- Inside a pump's aluminium column, this part keeps the motor's core and a magnet core apart. There is one on each side of the motor.
- Datum: the motor core's end face.
- The column's bore is Ø84. It is heated to 140 °C and dropped over the piled parts, and shrinks onto the cores only.
- Motor windings stand 11 mm out of their core, with a 2 mm thick temperature sensor on one end. The magnet's coils stand 5.1 mm out of theirs.
- A key 3 mm square runs through the whole pile, centred on the bore's wall.
- Leads pass from core to core through four Ø6 ducts on a radius of 37.
- Vacuum with purge nitrogen; 800 a year.

Windings, sensor and coils need 11 + 2 + 5.1 = 18.1 mm between the cores. The sleeve is 20 mm long, which leaves 1.9 mm, and one length serves both sides of the motor.

It is turned from aluminium 6061-T6, so it expands with the column. At Ø83.9 it slips into the bore and leaves the gripping to the cores.

The inside is Ø81. The ducts reach out to radius 40, so the leads pass the sleeve with 0.5 mm to spare. That leaves a wall of about 1.5 mm, enough for a ring that only keeps a distance.

The key takes up the whole thickness of such a wall. The keyway, 3.1 mm wide, therefore goes right through and leaves the ring open at one place.

CAD program (build123d, mm):

```python
"""Long sleeve."""

from build123d import *

slip = 0.05
core_r = 42
sleeve_wall = 1.5
long_sleeve_h = 20
key_w = 3


def turned(section):
    with BuildPart() as body:
        with BuildSketch(Plane.XZ):
            with BuildLine():
                Polyline(section, close=True)
            make_face()
        revolve(axis=Axis.Z)
    return body.part


def ring(inner, outer, height, z=0):
    return turned([(inner, z), (outer, z), (outer, z + height), (inner, z + height)])


keyway_w = key_w + 2 * slip


def keyway(height):
    with BuildPart() as way, Locations((core_r, 0, height / 2)):
        Box(keyway_w, keyway_w, height)
    return way.part


sleeve_radii = (core_r - sleeve_wall, core_r - slip)
height = long_sleeve_h

with BuildPart() as sleeve:
    add(ring(*sleeve_radii, height))
    add(keyway(height), mode=Mode.SUBTRACT)

result = sleeve.part
```
